- The part that a brake pin catches when a robot joint loses power; it must then slip on its shaft and spare the gear.
- It turns with a 15 mm motor shaft, behind a 101:1 gear, at up to 6,060 rpm.
- It is clamped between a bronze collar face, 20.4 mm across, and a steel shim, 22 across, by a spring of up to 400 N. Both faces are greased, with friction 0.08 to 0.14.
- The pin stands parallel to the shaft on a 19 mm radius and has a 7 mm dog. Its 3 mm stem reaches down past the star even when lifted, and a fixed 3 mm dowel stands on the same radius. Lifted, the dog's lower edge is 2.4 mm above the collar's face; it drops by 2.5.
- The joint may turn 1° at most before it is caught.
- Slip torque wanted at the largest joint's shaft: 0.55 to 1.05 N m.
- 18,000 a year.

At 18,000 a year a flat part belongs in a blanking die. I take 1.2 mm C45 and harden it against the pin's blows.

Four arms mean that the pin finds a gap within 90° of shaft turn, which is 0.9° at the joint. The arms reach 16.9 mm from the centre and the dog comes in to 15.5, so they overlap by 1.4 mm. With the pin lifted, 2.4 − 1.2 = 1.2 mm stays clear under the dog. Stem and dowel come in to 19 − 1.5 = 17.5 mm, and the arms pass them by 0.5 mm, so they must not grow longer.

Between the arms the hub is at least 21.2 mm across, so it covers the whole collar face. Rubbing on both sides at a mean radius of 9.1 mm, it slips at 2 × 400 × 0.08 × 9.1 = 580 N mm, and at 1,020 with friction of 0.14. The 15.2 mm bore turns freely on the shaft.

At 1.02 N m the pin pushes with 64 N. On an arm 5 mm wide that bends the root at about 45 MPa; hardening and 1.5 mm root fillets cover the impact.

The model, in build123d:

```python
"""Brake star."""

from build123d import *

STAR_T = 1.2
STAR_R, STAR_HUB_R, STAR_ARM, STAR_BORE = 17, 12.5, 5, 15.2
CUT = Mode.SUBTRACT


def star_outline():
    """Corners (x, y, radius) of the four-armed star."""
    arm = [(STAR_HUB_R, -STAR_ARM / 2, 1.5), (STAR_R - 0.1, -STAR_ARM / 2, 1), (STAR_R - 0.1, STAR_ARM / 2, 1), (STAR_HUB_R, STAR_ARM / 2, 1.5)]
    return [(*tuple(Vector(x, y).rotate(Axis.Z, angle))[:2], r) for angle in range(0, 360, 90) for x, y, r in arm]


with BuildPart() as star:
    with BuildSketch() as flat:
        Polygon(*[p[:2] for p in star_outline()], align=None)
        for x, y, r in star_outline():
            fillet(flat.vertices().sort_by_distance((x, y, 0))[0], r)
        Circle(STAR_BORE / 2, mode=CUT)
    extrude(amount=STAR_T)

result = star.part
```
